Inside each rear wing of a drone, a long upright strip must hold the 1.2 mm upper and 0.8 mm lower plastic skins apart and stop them wrinkling. It runs parallel to the spar, 22 mm aft of its axis, from 10 to 1,350 mm along the spar's line; similar strips stand 44 mm ahead and 44 mm behind. The one behind ends at 1,105 mm; from 1,162 mm on, the next stands 53 to 45 mm behind. The wing's outside depth there falls from about 75 to 34 mm. Four 2 mm ribs cross it at 191, 461, 731 and 1,150 mm, 2.3° off square, and need something to set their spacing and angle before the skins go on. A 3 mm servo lead crosses at 60 mm, 26 mm above the chord plane. Eighty are needed a year.

The strip works as a stiffener glued to both skins, so it must be light, stiff on edge and easy to bond. I choose 2 mm birch plywood, laser-cut and varnished on its faces only, save a 10 mm band above each slot, where a rib is glued to them; the edges and slots are sanded free of char and stay bare for the glue. It weighs about 70 g, and the same shape in aluminium would weigh four times that.

With strips of 2 mm every 44 mm, 42 mm of skin stays free. The upper skin then buckles at about 3.75 × (1.2/42)² = 0.31 % strain. From 1,162 mm on, up to 51 mm stays free, and it buckles at 3.75 × (1.2/51)² = 0.21 %. Between 1,105 and 1,162 mm no strip stands behind, and only the rib at 1,150 mm holds the skin there: a weak spot. The strip behind must run on to that rib.

The edges follow the inside of both skins with room for a thin glue line, so the depth falls from about 72 to 32 mm. Four slots, 2.3 mm wide, open downward and end 4 mm above the chord plane. The ribs are slotted from above to the same height, so the strip drops in and sets their spacing. A slot alone lets a rib lean by up to 8°, so a template holds the ribs at their 2.3° off square until the glue has set. A 10 mm hole passes the lead.

The part in build123d (millimetres):

```python
"""Rear middle web."""

import math
from bisect import bisect
from functools import cache
from build123d import *

SHELL = 1  # wall of fuselage, hatches and fins
SKIN = {1: 1.2, -1: 0.8}  # wall of a wing's upper skin, which flight compresses, and of its lower one
BOND = 0.08  # glue line between a skin and what it is bonded to
EDGE_LAND = 0.6  # half the thickness of a trailing edge
SHARE = {1: 0.64, -1: 0.36}  # of the thickness, above and below the chord plane
FRONT_Z, FRONT_INCIDENCE, FRONT_DIHEDRAL = 491, 3.5, -2.85
FRONT_SEAM = 242
FRONT_WING = [(110, 165, 440, 930, 150), (190, 182, 430, 850, 122), (250, 188, 400, 785, 94), (350, 182, 320, 575, 62), (450, 165, 262, 428, 45),
              (540, 144, 228, 385, 38), (780, 86, 156, 298, 34), (1032, 20, 78, 206, 32), (1340, -76, -22, 94, 28), (1620, -165, -115, -8, 24.5),
              (1660, -175, -127, -23, 23), (1690, -178, -133, -33, 21), (1715, -170, -130, -42, 17.5), (1735, -150, -118, -48, 13), (1755, -104, -88, -53, 6), (1765, -63, -60, -54, 2)]
REAR_Z, REAR_INCIDENCE, REAR_DIHEDRAL = 484, 2.5, 0.9
REAR_PIVOT = 2010  # where its chord plane has that height
REAR_SEAM = 195
REAR_WING = [(90, 1700, 2010, 2420, 122), (150, 1750, 2005, 2360, 98), (230, 1808, 2000, 2322, 74), (330, 1862, 2005, 2300, 56), (480, 1899, 2025, 2290, 44),
             (700, 1927, 2050, 2288, 38), (1032, 1966, 2080, 2292, 36), (1400, 2004, 2112, 2297, 36), (1800, 2046, 2138, 2302, 32), (2300, 2099, 2170, 2308, 24),
             (2440, 2115, 2180, 2309, 19), (2500, 2137, 2190, 2309, 14), (2535, 2190, 2225, 2305, 8), (2550, 2260, 2270, 2295, 2)]
FRONT_PLANE = Pos(0, 0, FRONT_Z) * Rot(-FRONT_INCIDENCE, -FRONT_DIHEDRAL, 0)
REAR_PLANE = Pos(0, REAR_PIVOT, REAR_Z) * Rot(-REAR_INCIDENCE, -REAR_DIHEDRAL, 0) * Pos(0, -REAR_PIVOT, 0)
LOWER_FIN = [(4, 2462, 2512, 2640, 24), (92, 2392, 2480, 2620, 28), (185, 2298, 2450, 2599, 32), (283, 2158, 2425, 2577, 35), (346, 2062, 2410, 2563, 38), (430, 1930, 2392, 2544, 44)]
FIN_PLANE = Plane((0, 0, 0), x_dir=(0, 0, 1), z_dir=(-1, 0, 0)).location
HINGE_RISE = 2.5  # a wing's hinge above its chord plane
ELEVATOR_AT, ELEVATOR_SWEEP, ELEVATOR_SPAN = (525, 350), -20, 1215
AILERON_AT, AILERON_SWEEP, AILERON_SPAN = (1350, 2258), 0.7, 900
RUDDER_AT = (358, 2521)
RUDDER_SWEEP = 167.3


def spot(place, x=0, y=0, z=0):
    return (place * Pos(x, y, z)).position


def axis_of(place, x=0, y=0, z=1):
    return spot(place, x, y, z) - place.position


def patch(x0, x1, y0, y1):
    return Face(Wire.make_polygon([(min(x0, x1), min(y0, y1)), (max(x0, x1), min(y0, y1)), (max(x0, x1), max(y0, y1)), (min(x0, x1), max(y0, y1))]))


def between(rows, x, scale=float):
    """The row at x, on curves that pass through the given rows and never overshoot them."""
    knots = [scale(r[0]) for r in rows]
    k = min(max(bisect(knots, scale(x)) - 1, 0), len(rows) - 2)
    step = knots[k + 1] - knots[k]
    t = (scale(x) - knots[k]) / step

    def slope(j, i):
        sides = [(knots[n + 1] - knots[n], (rows[n + 1][i] - rows[n][i]) / (knots[n + 1] - knots[n])) for n in (j - 1, j) if 0 <= n < len(rows) - 1]
        (g, p), (h, q) = sides[0], sides[-1]
        return 3 * (g + h) / ((2 * h + g) / p + (h + 2 * g) / q) if p * q > 0 else 0

    return [(1 + 2 * t) * (1 - t) ** 2 * rows[k][i] + t * t * (3 - 2 * t) * rows[k + 1][i] + step * t * (1 - t) * ((1 - t) * slope(k, i) - t * slope(k + 1, i))
            for i in range(1, len(rows[0]))]


def foil_height(rows, x, y, share):
    """How high a wing or fin stands over its chord plane at x, y."""
    lead, crest, trail, thick = between(rows, x)
    u = 0.3 * max(y - lead, 0) / (crest - lead) if y < crest else 0.3 + 0.7 * (y - crest) / (trail - crest)
    return share * thick * (2.969 * math.sqrt(u) - 1.26 * u - 3.516 * u**2 + 2.843 * u**3 - 1.036 * u**4) + EDGE_LAND * u**2  # NACA four-digit


def stations(x0, x1, count):
    return [x0 + (x1 - x0) * (0.04 * k / count + 0.48 * (1 - math.cos(k * math.pi / count))) for k in range(count + 1)]


def hinge_frame(at, sweep, rise):
    return Pos(*at, rise) * Rot(0, 0, sweep)


ELEVATOR_LINE = hinge_frame(ELEVATOR_AT, ELEVATOR_SWEEP, HINGE_RISE)
AILERON_LINE = hinge_frame(AILERON_AT, AILERON_SWEEP, HINGE_RISE)
RUDDER_LINE = hinge_frame(RUDDER_AT, RUDDER_SWEEP, 0) * Rot(180, 0, 0)
WINGS = {"front": (FRONT_WING, FRONT_SEAM, FRONT_PLANE, ELEVATOR_LINE, ELEVATOR_SPAN), "rear": (REAR_WING, REAR_SEAM, REAR_PLANE, AILERON_LINE, AILERON_SPAN)}
SLOT_PLAY = 0.3  # a slot is so much wider than the sheet that it takes; plywood is bought sanded to 0.1, and its glue faces stay bare
SPAR_RISE = 4
SPAR_LINES = {"front": Pos(262, 328, SPAR_RISE) * Rot(0, 0, -18), "rear": Pos(213, 2008, SPAR_RISE) * Rot(0, 0, 3), "fin": RUDDER_LINE * Pos(0, -95, 0)}
WING_WEB_T = 2
WING_WEBS = {"Front nose web": ("front", SPAR_LINES["front"], -24, 10, 1460), "Rear nose web": ("rear", SPAR_LINES["rear"], -22, 10, 790), "Rear crest web": ("rear", SPAR_LINES["rear"], -22, 846, 1600),
             "Rear middle web": ("rear", SPAR_LINES["rear"], 22, 10, 1350), "Rear aft web": ("rear", SPAR_LINES["rear"], 66, 10, 1105), "Rear inner web": ("rear", SPAR_LINES["rear"], 110, 10, 1105),
             "Rear trailing web": ("rear", SPAR_LINES["rear"], 154, 40, 1105), "Rear outer web": ("rear", AILERON_LINE, -42, 68, 900), "Rear tip web": ("rear", AILERON_LINE, -115, 20, 900)}
ROOT_EYE, SERVO_EYE, WEB_EYE_D = (60, 26), (1050, SPAR_RISE), 10  # the aileron servo's lead crosses the webs beside the spar, and those before the servo
WEB_EYES = {"Rear nose web": ROOT_EYE, "Rear middle web": ROOT_EYE, "Rear aft web": SERVO_EYE, "Rear inner web": SERVO_EYE}
RIB_T = 2
RIBS = {"front": ((-120, 250, 890), (8, 500, 584, 1207)), "rear": ((-950, -680, -410, 230), (8, 452, 892)), "fin": ((), (8, 322))}
FOILS = {"front": (FRONT_WING, FRONT_PLANE, ELEVATOR_LINE, SHARE, SKIN), "rear": (REAR_WING, REAR_PLANE, AILERON_LINE, SHARE, SKIN),
         "fin": (LOWER_FIN, FIN_PLANE, RUDDER_LINE, {1: 0.5, -1: 0.5}, {1: SHELL, -1: SHELL})}


def web_crossings(name):
    """Where a web and a rib are halved into each other: {the rib's station: (along the web, aft along the rib)}."""
    which, line, aft, start, end = WING_WEBS[name]
    web = FOILS[which][2].inverse() * line * Pos(0, aft)
    runs = {s: (s - web.position.X) / axis_of(web, 1, 0, 0).X for s in sum(RIBS[which], ())}
    return {s: (run, spot(web, run).Y) for s, run in runs.items() if start < run < end}


def wing_web(name):
    """x along the web, y up from the chord plane."""
    which, line, aft, start, end = WING_WEBS[name]

    def inside(run, side):
        heights = []
        for x, y, _ in (spot(line, run, aft + k * WING_WEB_T / 2) for k in (1, -1)):
            here, outward, behind = (foil_height(WINGS[which][0], x + i, y + j, SHARE[side]) for i, j in ((0, 0), (0.1, 0), (0, 0.1)))
            heights.append(here - (SKIN[side] + 1.5 * BOND) * math.hypot(1, (outward - here) / 0.1, (behind - here) / 0.1))
        return run, side * min(heights)

    over, under = ([inside(run, side) for run in stations(start, end, 60)] for side in (1, -1))
    with BuildPart() as web:
        with BuildSketch():
            with BuildLine():
                Spline(*over)
                Spline(*under)
                Line(over[0], under[0])
                Line(over[-1], under[-1])
            make_face()
            for run, _ in web_crossings(name).values():
                add(patch(run - (RIB_T + SLOT_PLAY) / 2, run + (RIB_T + SLOT_PLAY) / 2, -50, SPAR_RISE), mode=Mode.SUBTRACT)
            if name in WEB_EYES:
                with Locations(WEB_EYES[name]):
                    Circle(WEB_EYE_D / 2, mode=Mode.SUBTRACT)
        extrude(amount=WING_WEB_T / 2, both=True)
    return web.part


@cache
def make_rear_middle_web():
    return wing_web("Rear middle web")


result = make_rear_middle_web()
```
